- Front plate for the sockets of a pump's built-in controller. The control board hangs behind it, so it also takes the push and pull of cable plugs.
- It lies on a ledge in a die-cast box, in a recess 98.5 x 32.5 mm. Positions are from the recess centre, x right and y up.
- M3 screws at (±44.5, 12.5) and (±41.5, -12.5) run through plate and box into the pump.
- A D-sub socket at x = -24 and a D-sub plug at x = 24, both shell size E: plug shells are up to 17.7 mm wide and 9.2 mm high, and M3 jack posts stand 12.5 mm either side of each centre.
- A USB-B socket, 12 x 11 mm, comes through at the centre.
- Three press-in light pipes, 2.04 mm across, at x = -6.5, 0 and 6.5, y = -11.5, are held by the plate alone.
- Room air, 5 to 45 °C; visible to the user.
- 3,000 a year.

Everything here is an opening in one plane, so a flat laser-cut sheet does it, with no bends and no tooling to pay off over 3,000 a year.

The plate is 97.5 x 31.5 mm, which leaves 0.5 mm all round in the recess for the casting's tolerance. I use 1.5 mm 5052-H32. The narrowest web, between an upper or lower screw hole and the edge, is 15.75 - 12.5 - 1.7 = 1.55 mm, still more than the sheet's thickness, so it cuts cleanly.

Both D-shaped openings clear a plug shell by 0.3 mm above and below, and by at least 0.15 mm at the slanted sides. On one side that shell belongs to the pump, on the other to the customer's cable, so the same opening serves both. The USB opening has 0.3 mm a side. Jack posts pass through 3.3 mm holes and clamp the two D-sub connectors to the plate, which carries their cable forces past the solder joints. The USB socket is only soldered to the control board, so the force of its plug does go through solder joints. Screw holes are 3.4 mm. The lamp holes are 2 mm, to grip the light pipes with 0.04 mm of interference. A laser doesn't cut that closely and paint would narrow the holes, so they are cut to 1.8 mm and reamed to 2 mm after painting.

Dark paint finishes the visible face.

CAD program (build123d, mm):

```python
"""Panel."""

from math import radians, tan
from build123d import *

PANEL_T = 1.5
PANEL_W = 97.5
PANEL_H = 31.5
PANEL_SCREWS = [(-44.5, 12.5), (44.5, 12.5), (-41.5, -12.5), (41.5, -12.5)]
DSUB_X, DSUB_POSTS, DSUB_SHELL = 24, 25, (17, 8.4)  # D-sub shell E
POST_XS = [x + side * DSUB_POSTS / 2 for x in (-DSUB_X, DSUB_X) for side in (-1, 1)]
USB_W = 12
USB_H = 11
LAMPS = [(-6.5, -11.5), (0, -11.5), (6.5, -11.5)]
LAMP_D = 2
CUT = Mode.SUBTRACT


def outline(points):
    """A face through (x, y) or (x, y, corner radius)."""
    with BuildSketch() as sketch:
        Polygon(*[p[:2] for p in points], align=None)
        for x, y, r in (p for p in points if any(p[2:])):
            fillet(sketch.vertices().sort_by_distance((x, y, 0))[0], r)
    return sketch.face()


def dee(grow=0):
    """A D-sub shell, flanks at 10 degrees."""
    x, y, r = DSUB_SHELL[0] / 2 + 0.4 + grow, DSUB_SHELL[1] / 2 + grow, 2.4 + grow
    lean = 2 * y * tan(radians(10))
    return outline([(x - lean, -y, r), (x, y, r), (-x, y, r), (lean - x, -y, r)])


with BuildPart() as part:
    with BuildSketch():
        RectangleRounded(PANEL_W, PANEL_H, 1)
        RectangleRounded(USB_W + 0.6, USB_H + 0.6, 0.5, mode=CUT)
        with Locations((-DSUB_X, 0), (DSUB_X, 0)):
            add(dee(0.7), mode=CUT)
        for places, d in ((PANEL_SCREWS, 3.4), ([(x, 0) for x in POST_XS], 3.3), (LAMPS, LAMP_D)):
            with Locations(*places):
                Circle(d / 2, mode=CUT)
    extrude(amount=PANEL_T)

result = part.part
```
